- Carries and drives one wheel of a four-wheeled indoor robot; 12 needed a year.
- Positions are along the axle, from the robot's centre line.
- Two bearings, 15 bore and 7 wide, sit with their outer faces at 94 and 150. Their inner rings are 19 across.
- Between them a belt pulley, bore 15, has an M5 radial screw hole at 114.
- The axle goes in from outside, through a 22 hole in the chassis wall at 157.
- The wheel's hub has a 12 bore from 218 to 254, with a keyway for a 4 × 4 key. The wheel's middle is at 212 and its radius is 101.5.
- Torque: 3 N m lasting, 9 N m peak.
- Worst load: 265 N upward at the wheel's middle, with 90 N of side thrust at the tread.

The shaft steps up and then down, so that it enters from outside and locates everything. A 15 mm journal runs through both bearings and the pulley. An 18 mm collar from 150 to 218 seats on the outer bearing's inner ring alone and gives the hub its shoulder. It passes the 22 hole. A circlip groove just inside 94 closes the other end.

The worst load bends the 15 mm seat with 265 × 62 + 90 × 101.5 = 25.6 N m, or 77 MPa. The keyed 12 mm end sees about as much. C45 takes that easily; it is turned, then milled for the key and oiled.

The key seat holds a 16 long key and stops short of the M6 thread in the end. The axle ends at 253, 1 mm inside the hub, so an end screw and washer clamp the hub. At the pulley, a 3.6 dimple takes a dog-point screw: 9 / 0.0075 = 1,200 N on a 3.5 point is 125 MPa.

CAD program (OpenSCAD, mm):

```openscad
// Axle.

$fn = 96;

PITCH = 1.0;  // M6
CIRCLIP = [14.3, 1];  // DIN 471, 15 mm shaft: groove, thickness
LEAD_IN = 0.4;
CLIP_LAND = 3;  // of a shaft beyond the face that its circlip bears on
DIMPLE = [3.6, 2.3];  // diameter, depth
WHEEL_W = 76;
TRACK = 424;
HUB_FLANGE = 4;
HUB_L = 36;
HUB_BORE = 12;
// DIN 6885 A, 12 mm shaft: width, length, depth in the shaft
KEY_W = 4;
KEY_L = 16;
KEY_SUNK = 2.5;
BLOCK_X = 94;
BLOCK_W = 56;
AXLE_D = 15;
AXLE_COLLAR = 18;
AXLE_THREAD_L = 12;
PULLEY_HUB = 8;
WHEEL_PULLEY_X = 110;
DIMPLE_X = WHEEL_PULLEY_X + PULLEY_HUB / 2;

HUB_FACE = TRACK / 2 + WHEEL_W / 2 + HUB_FLANGE;
KEY_X = HUB_FACE - HUB_L + 3 + KEY_L / 2;  // clear of the end screw's thread
eps = 0.01;

// A hole that goes down from the origin.
module hole(d, depth) {
    translate([0, 0, -depth])
        cylinder(d = d, h = depth + eps);
}

// Blind thread, with the tap drill's hole running on under it.
module tapped(size, depth) {
    hole(size, depth);
    hole(size - PITCH, depth + 2 * PITCH);
}

module key() {
    linear_extrude(KEY_W)
        hull()
            for (side = [-1, 1])
                translate([side * (KEY_L - KEY_W) / 2, 0])
                    circle(d = KEY_W);
}

// The turned shaft, with its circlip groove and chamfered ends.
module shaft(start, end) {
    r = AXLE_D / 2;
    hub_r = (HUB_BORE - 0.02) / 2;
    groove_r = CIRCLIP[0] / 2;
    groove_z = BLOCK_X - CIRCLIP[1] - 0.1;
    rotate_extrude()
        polygon([
            [0, start],
            [r - LEAD_IN, start],
            [r, start + LEAD_IN],
            [r, groove_z],
            [groove_r, groove_z],
            [groove_r, BLOCK_X],
            [r, BLOCK_X],
            [r, BLOCK_X + BLOCK_W],
            [AXLE_COLLAR / 2, BLOCK_X + BLOCK_W],
            [AXLE_COLLAR / 2, HUB_FACE - HUB_L],
            [hub_r, HUB_FACE - HUB_L],
            [hub_r, end - LEAD_IN],
            [hub_r - LEAD_IN, end],
            [0, end]
        ]);
}

// Along z, which is the distance from the robot's middle.
module axle() {
    start = BLOCK_X - CLIP_LAND;
    end = HUB_FACE - 1;
    difference() {
        shaft(start, end);
        translate([0, 0, end])
            tapped(6, AXLE_THREAD_L);
        translate([HUB_BORE / 2 - KEY_SUNK, 0, KEY_X])
            rotate([0, 90, 0])
                key();
        translate([AXLE_D / 2, 0, DIMPLE_X])
            rotate([0, 90, 0])
                hole(DIMPLE[0], DIMPLE[1]);
    }
}

axle();
```
